This conductor links a plug-in jaw to the upper fixed contact of a 63 A switch. Heights are from the switch's axis, depths from the vertical face that carries the contact.
- Contact: a silver tip with a 5 mm head and a 2 mm shank, which staking swells to fill a 2.1 mm hole, 7.5 mm up, pressed with 23 N.
- Jaw: two leaves, each with a weld land 3.5 mm long, sit above and below a horizontal lug centred 15 mm up. The lug ends 5.5 mm in front of the face and keeps the leaves 2 mm apart.
- The opposite contact's conductor ends 4.4 mm below the axis; keep at least 5.5 mm of air to it.
- Plugging drags on the jaw with up to 45 N, which must go into the plastic case. The case offers 21 mm of width for seats.
- 63 A continuous; 100,000 a year.

The leaf spacing asks for a 2 mm lug, so the whole piece is 2 mm copper, pierced and bent in a progressive die. At 10 mm wide it has 20 mm² and runs at 3.2 A/mm².

One right-angle bend turns the vertical leg into the lug. With a 2 mm inside radius, the 5.5 mm lug keeps 3.5 mm flat, exactly the weld land.

Wings widen the strap to 15 mm over a height of 4.6 mm. They sit in slots of the case and take both the contact's push and the jaw's drag. They also surround the tip's hole, where 25.8 mm² of copper remains.

The lower end stops 4.4 mm above the axis, so 8.8 mm of air separates the two fixed contacts.

The part in FreeCAD (millimetres):

```python
"""Middle strap. From the jaw to the upper fixed contact; heights from the switch's axis."""

import math

import FreeCAD as App
import Part
from FreeCAD import Vector

STRAP_T = 2
STRAP_W = 10
STRAP_BEND = 2
WING_W = 15
STRAP_Y = -26.2
SWITCH_Z = 28
TIP_SPAN = 7.5
TIP_EDGE = 3.1
WING_FROM, MIDDLE_WING = 5.8, 4.6
TIP_HOLE = 2.1
BLADE_Z = 43
JAW_ROOT = STRAP_Y - 5.5
STRAP_MID = STRAP_T / 2
CORNER_R = 0.6


def rod(d, y0, y1, z=0):
    """A cylinder from front to back."""
    return Part.makeCylinder(d / 2, y1 - y0, Vector(0, y0, z), Vector(0, 1, 0))


def bent_strip(low, end, top, thickness, bend, width):
    """Sheet that rises from low along y = 0 and bends forward to end, under top."""
    x = -width / 2
    y_bend = -bend
    z_bend = top - thickness - bend
    outer = bend + thickness

    def on_bend(radius):
        """The middle of a bend's arc."""
        reach = radius * math.sqrt(0.5)
        return Vector(x, y_bend + reach, z_bend + reach)

    p1 = Vector(x, 0, low)
    p2 = Vector(x, thickness, low)
    p3 = Vector(x, thickness, z_bend)
    p4 = Vector(x, y_bend, top)
    p5 = Vector(x, end, top)
    p6 = Vector(x, end, top - thickness)
    p7 = Vector(x, y_bend, top - thickness)
    p8 = Vector(x, 0, z_bend)
    section = Part.Wire([
        Part.LineSegment(p1, p2).toShape(),
        Part.LineSegment(p2, p3).toShape(),
        Part.Arc(p3, on_bend(outer), p4).toShape(),
        Part.LineSegment(p4, p5).toShape(),
        Part.LineSegment(p5, p6).toShape(),
        Part.LineSegment(p6, p7).toShape(),
        Part.Arc(p7, on_bend(bend), p8).toShape(),
        Part.LineSegment(p8, p1).toShape(),
    ])
    return Part.Face(section).extrude(Vector(width, 0, 0))


def round_corners(piece, thickness):
    """Rounds the corners of a stamped outline."""
    corners = [e for e in piece.Edges
               if isinstance(e.Curve, (Part.Line, Part.LineSegment)) and abs(e.Length - thickness) < 1e-4]
    return piece.makeFillet(CORNER_R, corners)


strap = bent_strip(TIP_SPAN - TIP_EDGE, JAW_ROOT - STRAP_Y, BLADE_Z - SWITCH_Z + STRAP_MID,
                   STRAP_T, STRAP_BEND, STRAP_W)
wing = Part.makeBox(WING_W, STRAP_T, MIDDLE_WING, Vector(-WING_W / 2, 0, WING_FROM))
strap = strap.fuse(wing).removeSplitter()
strap = round_corners(strap, STRAP_T)
strap = strap.cut(rod(TIP_HOLE, 0, STRAP_T, TIP_SPAN))

result = strap
Part.show(result)
```
